A cable sheath ends in a plastic block at the right front of a padded belt, and this part carries the block. Take as datum a line that leans 7° forward from upright, close to where the belt's outer face turns 22° toward the front. Two M4 nuts sit in the belt behind it: 26 mm back and 12 mm below mid-height, and 14 mm back and 12 mm above. The block, 36 by 40 mm, is centred 24 mm ahead of the line, faces 18° further forward than the nuts, and is held by six M3 screws in two rows 24 mm apart, at a pitch of 13 mm, which reach 3 mm past it. The sheath pushes down with 100 N, 32 mm ahead of the line. Five a year.

The load is a push beside its fixings: 100 N, 52 mm ahead of the middle of two screws that stand 27 mm apart. That makes a couple of 100 × 52/27 = 193 N at each screw, so I set them diagonally, which gives more spacing than one above the other in the same height.

One bent plate does the job. It is 3 mm aluminium 5052, which takes a 5 mm inside radius without trouble, cut by laser and bent once by 18°. The belt turns 22°, so the front edge stands off it and doesn't dig in. Bending stress is only about 5 MPa; the M3 threads set the thickness, with six turns in 3 mm, and no nuts lie behind. The plate is 44 mm high, 2 mm more than the block above and below. The outer corners are rounded to 4 mm. The M3 holes are drilled and tapped after bending.

The part in build123d (millimetres):

```python
"""Hip bracket."""

import math
from build123d import *

RIGHT = -1
THICK = 1.5
BELT_LINES = [(180, 117), (165, 124), (140, 143), (115, 158), (90, 164), (62, 160), (40, 145), (20, 125), (0, 113)]
BELT_Z = [1020, 1020, 1012, 1003, 995, 989, 985, 982]
PAD_T, STIFFENER_T, COVER_T = 8, 1.5, 0.5  # layers
SHELL_T = STIFFENER_T + COVER_T
BRACKET_T, BRACKET_H, BRACKET_A, BRACKET_B, BRACKET_BEND, BRACKET_R, BRACKET_TILT = 3, 44, 38, 42, 18, 5, 7
BRACKET_BOLTS = [(-26, -12), (-14, 12)]
HIP_BLOCK = (36, 40, 5)
HIP_SCREW_X = 13
HIP_SCREW_Y = 12
sind = lambda a: math.sin(math.radians(a))
cosd = lambda a: math.cos(math.radians(a))
Y = Vector(0, 1, 0)
Z = Vector(0, 0, 1)
HIGH = (Align.CENTER, Align.CENTER, Align.MAX)
OUTSIDE = PAD_T + SHELL_T


def outward(side, angle):
    return Vector(side * sind(angle), -cosd(angle))


def belt_corner(side, k, lift, z):
    (a, p), (b, q) = BELT_LINES[k: k + 2]
    along = (q + lift - (p + lift) * cosd(a - b)) / sind(a - b)
    return outward(side, a) * (p + lift) + outward(side, a - 90) * along + Z * z


BRACKET = Plane(belt_corner(RIGHT, 5, OUTSIDE + THICK, BELT_Z[5]), x_dir=outward(RIGHT, BELT_LINES[5][0] - 90), z_dir=outward(RIGHT, BELT_LINES[5][0]))
BRACKET = Plane(BRACKET.location * Rot(0, 0, -BRACKET_TILT) * Pos(-1, 0))


def bent_plate(first, second, at, angle, radius, thick, high):
    """The bend that starts at x = at between two flats, and the second flat, which falls away toward -z. high: from y, to y."""
    pivot = Axis((at, 0, -radius), Y)
    with BuildPart() as part:
        extrude(first, thick, dir=Z)
        with BuildSketch(Plane.YZ.offset(at)):
            with Locations((sum(high) / 2, thick / 2)):
                Rectangle(high[1] - high[0], thick)
        revolve(axis=pivot, revolution_arc=angle)
        add(extrude(second.moved(Pos(at, 0)), thick, dir=Z, mode=Mode.PRIVATE).rotate(pivot, angle))
    return part.part


def hip_screws():
    return [(x, y) for x in (-HIP_SCREW_X, 0, HIP_SCREW_X) for y in (-HIP_SCREW_Y, HIP_SCREW_Y)]


HIP_BLOCK_X = BRACKET_B - HIP_BLOCK[0] / 2 - 1
HIP_SEAT = Plane(BRACKET.location * Pos(0, 0, -BRACKET_R) * Rot(0, BRACKET_BEND, 0) * Pos(HIP_BLOCK_X, 0, BRACKET_R + BRACKET_T))


def bracket_flats():
    """The flat that is bolted to the belt, and the one that carries the hip block."""
    with BuildSketch() as first:
        Rectangle(BRACKET_A, BRACKET_H, align=(Align.MAX, Align.CENTER))
        fillet(first.vertices().group_by(Axis.X)[0], 4)
        with Locations(BRACKET_BOLTS):
            Circle(2.25, mode=Mode.SUBTRACT)
    with BuildSketch() as second:
        Rectangle(BRACKET_B, BRACKET_H, align=(Align.MIN, Align.CENTER))
        fillet(second.vertices().group_by(Axis.X)[-1], 4)
    return first.sketch, second.sketch


with BuildPart() as part:
    add(bent_plate(*bracket_flats(), 0, BRACKET_BEND, BRACKET_R, BRACKET_T, (-BRACKET_H / 2, BRACKET_H / 2)))
    with Locations(BRACKET.location.inverse() * HIP_SEAT.location), Locations(hip_screws()):
        Cylinder(1.5, BRACKET_T, align=HIGH, mode=Mode.SUBTRACT)

result = part.part
```
